Two identical rings seal the case seams of each micro servo against spray and dust, so 40,000 are needed a year. Each surrounds a rim 20.94 x 9.74 mm with 0.77 mm corner radii, inside a groove 0.63 mm wide that closes to 0.43 mm deep when the case is screwed together. One ring also crosses the flat top of a nylon socket. The faces must close fully under four 1 mm screws, and the ring should stay in place while the case is being assembled.

Soft silicone seals with little clamping force, which matters with only four 1 mm screws. The ring is compression moulded to the rim's rectangular shape, so it lies round the tight corners without being stretched into place.

The cord is 0.5 mm square with 0.15 mm corner radii. Closing the groove to 0.43 mm squeezes it by 0.07 / 0.5 = 14 %. Its section is 0.23 mm² in a groove of 0.27 mm², a fill of 85 %. The remaining space lets the rubber spread sideways, so the case faces can meet. The inside of the cord follows the rim exactly. The mould parts at the middle of the cord.

The part in build123d (millimetres):

```python
"""Seam ring. A rounded square cord, moulded to the shape of the rim that it hugs."""

from build123d import *

CASE_L, CASE_W, CASE_R = 23, 11.8, 1
WALL = 1
SEAT_PLAY = 0.03
SCREW_X = 9.7
SEAL_RIM = WALL + SEAT_PLAY
CORD, CORD_R = 0.5, 0.15  # squeezed 14 %, it fills 85 % of the groove


def case_outline(inset=0.0, radius=CASE_R):
    with BuildSketch(mode=Mode.PRIVATE) as outline:
        RectangleRounded(CASE_L - 2 * inset, CASE_W - 2 * inset, radius)
    return outline.sketch


def seal_outline(inset):
    """Runs round the four screws."""
    return case_outline(inset, CASE_L / 2 - SCREW_X - inset)


with BuildPart() as ring:
    path = seal_outline(SEAL_RIM - CORD / 2).wire()
    with BuildSketch(Plane(path @ 0, x_dir=(0, 0, 1), z_dir=path % 0)):
        RectangleRounded(CORD, CORD, CORD_R)
    sweep(path=path)

result = ring.part
```
